A quarter-turn gas valve needs a second seal round its stem, above the packing that encloses the ball.

Requirements, all about the stem's axis:
- Stem 5.95 mm, turning 90° by hand; housing bore 14 mm.
- The seal lies between two flat steel rings, 13.9 mm outside and 6.1 mm inside. The upper one floats under springs, and the stack has up to 3 mm of height for the seal.
- Spring load 1,180 N at 20 °C, about 800 N in the cold.
- Gas from below at up to 34.5 bar, including oxygen.
- -40 to 70 °C, no lubricant to be relied on.
- 3,000 a year.

PTFE suits this seal: it is safe in oxygen, slides on steel without oil, and flows enough to close on both stem and bore. I turn it from rod as a plain ring, 2 mm high.

The outside is 14.04 mm and the bore 5.9 mm, so it starts slightly tight on both faces before any load. The springs then press it over 126 mm². That is 9.4 MPa at 20 °C and about 6.3 MPa in the cold, both above the gas at 3.45 MPa, so the ring stays pressed against its walls.

PTFE under steady load creeps towards any opening. Here the steel rings leave only 0.05 mm at the bore and 0.075 mm at the stem. A low ring also holds little material to shrink, which spares the springs' travel.

The part in CadQuery (millimetres):

```python
"""Bushing."""

import cadquery as cq

NIP = 0.04  # the ring is this much wider than the housing bore before the springs load it
PACKING_D = 14
PACKING_BORE = 5.9
BUSHING_H = 2

outer = PACKING_D + NIP
bore = PACKING_BORE
height = BUSHING_H

result = cq.Workplane("XY").circle(outer / 2).circle(bore / 2).extrude(height)
```
